This part holds five mains terminals in front of a transformer core. Depths are from the panel, heights from the core's middle.

- Core: front at depth 53.5, back at 17.5; 4.5 mm through-holes at x ±35, height 28.
- Coil: reaches depth 68.5 and x ±27.6.
- Clamps: x −28.4, −15.2, −2, 11.2 and 28.4, height 33, dropped in from above. Each cage is 8.6 wide and moves between depths 71.5 and 85.1; a 4 mm wide guard reaches back to 69.2.
- Bars: front at 77.5, 1 thick, 9.9 wide at the head, 3.2 at the shank, which leaves downward.
- Screw heads: 6.8 diameter, depth 86 to 88.4, turned from the front and to be kept captive.
- Cover: inside face at depth 91.2, ceiling falling from 37.5 at depth 70 to 37.2 at the front, with slots 1.7 wide at x ±37.4 and ±40.7 from depth 71.5 to 90.5, by which you hold it.

Expect 100 N on any screw and 215 V between neighbours. 20,000 a year.

A screwdriver's push has to reach the core, so the part is a beam on two arms, moulded in glass-filled, flame-retardant PA6. Screws of 4.2 × 45 mm from behind reach 9 mm into its 12 mm feet.

- **Cells:** 9 mm wide, so a cage slides but cannot turn. All open upward, for the mould and for assembly. Grooves take the bars' heads, and slots in the 1.5 mm floor take their shanks.
- **Between cells:** two 1.5 mm walls with a slot between them, at least 1.2 mm wide at the top and, with the draft, 1.03 mm at the floor, which lengthens the creepage path.
- **Front wall:** 2.3 mm thick, with 5.2 mm holes. A driver passes; the screw's head does not, and it bears here when undone. Undoing it hard against this wall still has to be tested.
- **Hooks:** 1.6 mm thick and 16.8 mm long, with two barbs each for the cover's slots. Snapping in bends them by just under 1 mm, a strain of about 0.8%.

Two slides form the holes in the feet and the front wall.

CAD program (CadQuery, mm):

```python
"""Upper carrier."""

import math
import cadquery as cq

DRAFT = 0.6
UNIT = 14
STACK = 36
CORE_BACK = 17.5
CORE_FRONT = CORE_BACK + STACK
CORE_HOLE_X, CORE_HOLE_Z = 2.5 * UNIT, 2 * UNIT
PITCH, FIRST_X, SCREW_Z = 13.2, -28.4, 33
LOWER_X = [FIRST_X + i * PITCH for i in range(5)]  # earth, 1, 3, 2, 4
UPPER_X = LOWER_X[:4] + [-FIRST_X]  # +15, 0, -15, 230, 400 V
SCREW_L = 8.5
HEAD_D = 6.8
HEAD_H = 2.4
BAR_FRONT = 77.5
BAR_T = 1
BAR_HEAD_W = 9.9
SHANK_W = 3.2
CAGE_W = 5.6
CAGE_H = 5.5
CAGE_L = 7
CAGE_T = 1.5
CAGE_R = 0.75
CAGE_LIFT = 3.5
GUARD_W = 4
CAGE_STEP = CAGE_L / 2 - CAGE_R - CAGE_T
FLOOR_Z, FLOOR_T, CARRIER_TOP, CARRIER_BACK, CARRIER_FRONT, CELL_W = 27.6, 1.5, 37.1, 68.9, 90.9, 12
LIP, LIP_HOLE = BAR_FRONT + SCREW_L + HEAD_H + 0.2, 5.2  # the wall that keeps the screws' heads
FOOT_D, FOOT_L, CARRIER_SCREW_D = 8.6, 12, 4.2
WALL = 1.8
FRONT_VENT = (71.5, 90.5)
SIDE_VENTS = [-40.7, -37.4, 37.4, 40.7]
HOOK_X, HOOK_W, HOOK_T = sum(SIDE_VENTS[2:]) / 2, 4.6, 1.6


def both_sides(half):
    """A whole outline from its right half; a corner is (x, y)."""
    return half + [(-x, y) for x, y in reversed(half)]


FLOOR_TOP = FLOOR_Z + FLOOR_T


def front(depth):
    """The plane parallel to the panel at that depth."""
    return cq.Workplane("XZ", origin=(0, -depth, 0))


places = UPPER_X

cage_back, cell, cradle = BAR_FRONT - BAR_T - CAGE_LIFT - CAGE_T - 0.1, CAGE_W + 2 * CAGE_T + 0.4, HEAD_D / 2 + 0.1
catch, end = FRONT_VENT[0] + 0.3, CORE_HOLE_X - WALL + CELL_W / 2
floor = cq.Workplane("XY", origin=(0, 0, FLOOR_Z))
top = cq.Workplane("XY", origin=(0, 0, CARRIER_TOP))
lip_x = HOOK_X + HOOK_W / 2 + 0.15

block = (
    floor.polyline(
        both_sides(
            [
                (lip_x, -CARRIER_FRONT),
                (lip_x, -LIP),
                (CORE_HOLE_X, -LIP),
                (CORE_HOLE_X, -CORE_FRONT),
                (CORE_HOLE_X - WALL, -CORE_FRONT),
                (CORE_HOLE_X - WALL, -CARRIER_BACK),
            ]
        )
    )
    .close()
    .extrude(CARRIER_TOP - FLOOR_Z, taper=DRAFT)
)

# gussets
gusset_x = CORE_HOLE_X - 1
gusset = (
    cq.Workplane("XY", origin=(0, 0, FLOOR_Z))
    .polyline(
        [
            (gusset_x, -CORE_FRONT),
            (gusset_x - 5, -CORE_FRONT),
            (gusset_x - 10, -CARRIER_BACK - 1),
            (gusset_x, -CARRIER_BACK - 1),
        ]
    )
    .close()
    .extrude(FLOOR_T)
)
block = block.union(gusset).union(gusset.mirror("YZ"))

feet = [(-CORE_HOLE_X, CORE_HOLE_Z), (CORE_HOLE_X, CORE_HOLE_Z)]
block = block.union(front(CORE_FRONT).pushPoints(feet).circle(FOOT_D / 2).extrude(FOOT_L))
hole_r, hole_l = 0.4 * CARRIER_SCREW_D, FOOT_L - WALL
for x, z in feet:
    hole = cq.Solid.makeCone(
        hole_r,
        hole_r - hole_l * math.tan(math.radians(DRAFT)),
        hole_l,
        cq.Vector(x, -CORE_FRONT, z),
        cq.Vector(0, -1, 0),
    )
    block = block.cut(cq.Workplane(obj=hole))

# Cells, and slots between them that lengthen the creepage
cell_l = CAGE_LIFT + CAGE_H + 3 * CAGE_T + 0.5
block = block.cut(
    cq.Workplane("XY", origin=(0, 0, CARRIER_TOP))
    .pushPoints([(x, -cage_back - cell_l / 2) for x in places])
    .rect(cell, cell_l)
    .extrude(FLOOR_TOP - CARRIER_TOP, taper=DRAFT)
)
stops = sorted([-end, *places, end])
for left, right in zip(stops, stops[1:]):
    if right - left > CELL_W:
        block = block.cut(
            cq.Workplane("XY", origin=((left + right) / 2, -(cage_back + LIP) / 2, CARRIER_TOP))
            .rect(right - left - CELL_W, LIP - cage_back)
            .extrude(FLOOR_TOP - CARRIER_TOP, taper=DRAFT)
        )

# Notches for the cages' guards, grooves for the bars' heads, slots for their shanks
bars = [(x, BAR_T / 2 - BAR_FRONT) for x in places]
notch_depth = SCREW_Z + CAGE_STEP - CARRIER_TOP
block = block.cut(
    cq.Workplane("XY", origin=(0, 0, CARRIER_TOP))
    .pushPoints([(x, -cage_back) for x in places])
    .rect(GUARD_W + 0.6, 6)
    .extrude(notch_depth)
)
block = block.cut(
    cq.Workplane("XY", origin=(0, 0, CARRIER_TOP))
    .pushPoints(bars)
    .rect(BAR_HEAD_W + 0.2, BAR_T + 0.1)
    .extrude(notch_depth)
)
block = block.cut(
    cq.Workplane("XY", origin=(0, 0, FLOOR_Z))
    .pushPoints(bars)
    .rect(SHANK_W + 0.1, BAR_T + 0.1)
    .extrude(FLOOR_T)
)

# Cradles of the screws' heads; the wall before them takes the thrust of undoing
screws = [(x, SCREW_Z) for x in places]
corners = both_sides([(cradle, -cradle), (cradle + 0.1, 5)])
cradle_outline = cq.Sketch().polygon(corners + corners[:1]).vertices("<Y").fillet(HEAD_D / 2).reset()
block = block.cut(front(LIP).pushPoints(screws).placeSketch(cradle_outline).extrude(-4))
block = block.cut(front(CARRIER_FRONT).pushPoints(screws).circle(LIP_HOLE / 2).extrude(LIP - CARRIER_FRONT))

# Springy hooks, each with two barbs that catch in the cover's vent slots
block = block.union(
    cq.Workplane("XY", origin=(0, 1 - CARRIER_FRONT, CARRIER_TOP - HOOK_T))
    .pushPoints([(-HOOK_X, 0), (HOOK_X, 0)])
    .box(HOOK_W, CARRIER_FRONT - catch - 1, HOOK_T, centered=(True, False, False))
)
for x in SIDE_VENTS:
    block = block.union(
        cq.Workplane("YZ", origin=(x, -catch, CARRIER_TOP))
        .polyline([(0, 0), (0, 1.3), (-0.6, 1.3), (-3, 0)])
        .close()
        .extrude(0.55, both=True)
    )

result = block
```
